This tube is the spine of a small fan motor: it holds both bearings and the stator, and its foot is fixed in a moulded resin base. Heights are from the foot's end.

- Two ball bearings, 9 mm outside, 4 mm wide, shields 7.8 mm across. The lower fills heights 0 to 4 and is pushed upward; the upper fills 14.7 to 18.7 and is pushed downward. Only their outer rings may be touched.
- Laminated core: bore 12 mm, 12 mm high, standing at height 8.6 and glued on.
- Resin surrounds the lowest 7 mm.
- A rotor part above comes down to height 22.1.
- Loads: 250 N along the axis in a drop, either way; 47 N mm of motor torque.
- Both bearings must run true to each other, at up to about 105 °C.
- 200,000 a year.

Two true bearing seats call for a machined part, and at this number that means bar work in free-cutting brass C360.

The seats are 9 mm JS7, line to line with the bearings, so that retaining compound holds the rings without squeezing out the balls' play. Between them an 8 mm bore leaves a shoulder for each outer ring and clears the shields. The shoulder touches about 9 mm² of ring: 250/9 = 28 MPa. A 0.7 mm undercut at each shoulder lets the ring seat square.

Outside, the tube is 11.95 mm for the core, with 0.05 mm for glue. The 14 mm foot makes the step on which the core stands, and a relief groove clears the corner there. The foot is knurled against torque and has a groove 2 mm wide and 0.7 mm deep for the resin: 250 N on 29 mm² is 9 MPa. The tube ends at 21.5 mm, 0.6 mm short of the rotor's lowest position.

The model, in FreeCAD:

```python
"""Bearing tube. Two JS7 seats for 684 bearings, undercut at their shoulders. The foot is knurled and grooved for the resin; the stator stands on the step."""

import FreeCAD as App
import Part
from FreeCAD import Vector

YOKE_Z = 10.4
YOKE_H = 22.5
YOKE_T = 1.5
GLUE = 0.05
BUSH_H = 4
CHAMFER = 0.3
SPRING_L = 4.2
BEARING_W = 4
TUBE_Z, TUBE_L, TUBE_D, TUBE_BORE, SEAT_D, UNDERCUT_D, UNDERCUT_W = 4.5, 21.5, 14, 8, 9, 9.3, 0.7
ANCHOR_Z, ANCHOR_W, ANCHOR_D, RELIEF_D, RELIEF_W = 2.5, 2, 12.6, 11.6, 0.9
STACK_Z = 13.1
CORE_BORE = 12
YOKE_TOP = YOKE_Z + YOKE_H
BUSH_Z = YOKE_TOP - YOKE_T
SPRING_Z = BUSH_Z - BUSH_H - SPRING_L
TOP_SEAT = TUBE_Z + TUBE_L - SPRING_Z + BEARING_W


def cylinder(d, height, z=0):
    return Part.makeCylinder(d / 2, height, Vector(0, 0, z))


def ring(outer_d, inner_d, height, z):
    return cylinder(outer_d, height, z).cut(cylinder(inner_d, height, z))


tube = (
    cylinder(TUBE_D, STACK_Z - TUBE_Z)  # its knurl is drawn plain
    .fuse(cylinder(CORE_BORE - GLUE, TUBE_L))
    .cut(ring(TUBE_D + 1, ANCHOR_D, ANCHOR_W, ANCHOR_Z))
    .cut(ring(TUBE_D, RELIEF_D, RELIEF_W, STACK_Z - TUBE_Z))
    .cut(cylinder(TUBE_BORE, TUBE_L))
    .cut(cylinder(SEAT_D, BEARING_W))
    .cut(cylinder(SEAT_D, TOP_SEAT, TUBE_L - TOP_SEAT))
    .cut(cylinder(UNDERCUT_D, UNDERCUT_W, BEARING_W - UNDERCUT_W))
    .cut(cylinder(UNDERCUT_D, UNDERCUT_W, TUBE_L - TOP_SEAT))
    .removeSplitter()
)
top = max(tube.Faces, key=lambda f: f.CenterOfMass.z)
bottom = min(tube.Faces, key=lambda f: f.CenterOfMass.z)
bottom_bore = min(bottom.Edges, key=lambda e: e.Curve.Radius)
tube = tube.makeChamfer(CHAMFER, top.Edges + [bottom_bore])

result = tube
Part.show(result)
```
